At the rear of a rail cart, this deck half carries a 250 kg electrical cabinet on a stand, and men who work at it, taken as 1.5 kN each. Its datum is the front corner on the cart's middle line, in mm back and out: walls 12 and 15 thick support it with their outer faces at 0 and 2,120 back, a side wall at 1,850 out, and at the middle line it joins the other half, which rests on a wall 322 beyond. A hatch ring, 930 inside and 1,050 outside, lies on it at (1,200, 850), a flush cover of 610 x 780 x 12 with 40 corners at (340, 750), on a ledge 650 x 820 outside and 580 x 700 inside that is welded under the plate, and the stand's M12 bolts are at 765 and 1,635 back, 45 and 1,615 out; one is needed per cart, ten a year.

Here the span decides. The end walls are 2,093 apart with nothing between them. A strip 300 wide, left to itself with a man in its middle and two of the stand's feet, would carry 1.17 kN m, or about 160 MPa at 12 thick. S355 takes that, and the side wall and the hatch ring help. It will still give a little underfoot, which I accept in place of another wall under the hatch.

Twelve is also the cover's thickness, so the cover lies flush. Its opening is 614 x 784, with 2 of play all round. The hatch opening matches the ring's bore at 930, which leaves the ring 60 of plate to lie on, and 88 of plate remains between the two openings.

The stand's four bolts go into threads in the plate, so nobody has to hold a nut from below. The laser cuts everything else. Free edges are broken by 0.5; the seam on the middle line is left square. The hatch opening's lower edge is broken by 0.5 too, because a hand meets it through the hatch and could be cut on a square one; its upper edge lies against the ring and stays square.

The model, in FreeCAD:

```python
"""Far deck. x runs back from the cart's front, so the brief's datum is at x = 3780, y = 0; z = 0 is the underside."""

import math
import FreeCAD as App
import Part
from FreeCAD import Vector

LENGTH, WIDTH = 5900, 3750
HALF = WIDTH / 2
SIDES = (-1, 1)
PLATE = 12
BULKHEAD_X = 3780
EDGE_BREAK = 0.5  # ground on the plates whose edges a hand meets
COVER, COVER_AT, COVER_PLAY = (610, 780, 40), (4120, 750), 2  # flush in the deck over each travel drive: length, width and corner
HATCH_X = 4980
HATCH_Y = 850
HATCH_BORE = 930
STAND_X = 4980
STAND_Y = 830
STAND = (1100, 1640)
TUBE = (70, 70, 4, 6)
STAND_FOOT_BOLT = 80
STAND_LEGS = [(s * (STAND[0] - TUBE[0]) / 2, t * (STAND[1] - TUBE[0]) / 2) for s in SIDES for t in SIDES]
STAND_BOLTS = [(STAND_X + x - math.copysign(STAND_FOOT_BOLT, x), STAND_Y + y) for x, y in STAND_LEGS]


def holes(points, d):
    return [Part.makeCylinder(d / 2, PLATE + 2, Vector(x, y, -1)) for x, y in points]


def window(at, size, r):
    corner = Vector(at[0] - size[0] / 2, at[1] - size[1] / 2, -1)
    box = Part.makeBox(size[0], size[1], PLATE + 2, corner)
    return box.makeFillet(r, [e for e in box.Edges if e.BoundBox.ZLength > PLATE])


def broken(blank, *seams):
    """A plate with the edges of its outline and windows broken on both faces; the sides given are welded, and stay square."""
    faces, free = sorted(blank.Faces, key=lambda f: f.CenterOfMass.z), []
    for face in (faces[0], faces[-1]):
        outline = face.OuterWire
        welded = [max(outline.Edges, key=lambda e: e.CenterOfMass.dot(side)) for side in seams]
        free += [e for e in outline.Edges if not any(e.isSame(w) for w in welded)]
        inner = [w for w in face.Wires if not w.isSame(outline)]
        free += [e for wire in inner if len(wire.Edges) > 1 for e in wire.Edges]
    return blank.makeChamfer(EDGE_BREAK, free)


def cover_opening(s):
    length, width, r = COVER
    return window((COVER_AT[0], s * COVER_AT[1]), (length + 2 * COVER_PLAY, width + 2 * COVER_PLAY), r + COVER_PLAY)


deck = Part.makeBox(LENGTH - BULKHEAD_X, HALF, PLATE, Vector(BULKHEAD_X, 0, 0))
for tool in holes([(HATCH_X, HATCH_Y)], HATCH_BORE) + [cover_opening(1)] + holes(STAND_BOLTS, 12):
    deck = deck.cut(tool)

# the hatch opening's lower edge, which a hand meets; the upper one lies against the ring
hatch_edge = [
    e for e in deck.Edges
    if isinstance(e.Curve, Part.Circle) and abs(e.Curve.Radius - HATCH_BORE / 2) < 0.01 and e.CenterOfMass.z < PLATE / 2
]
deck = deck.makeChamfer(EDGE_BREAK, hatch_edge)

result = broken(deck, Vector(0, -1, 0))
Part.show(result)
```
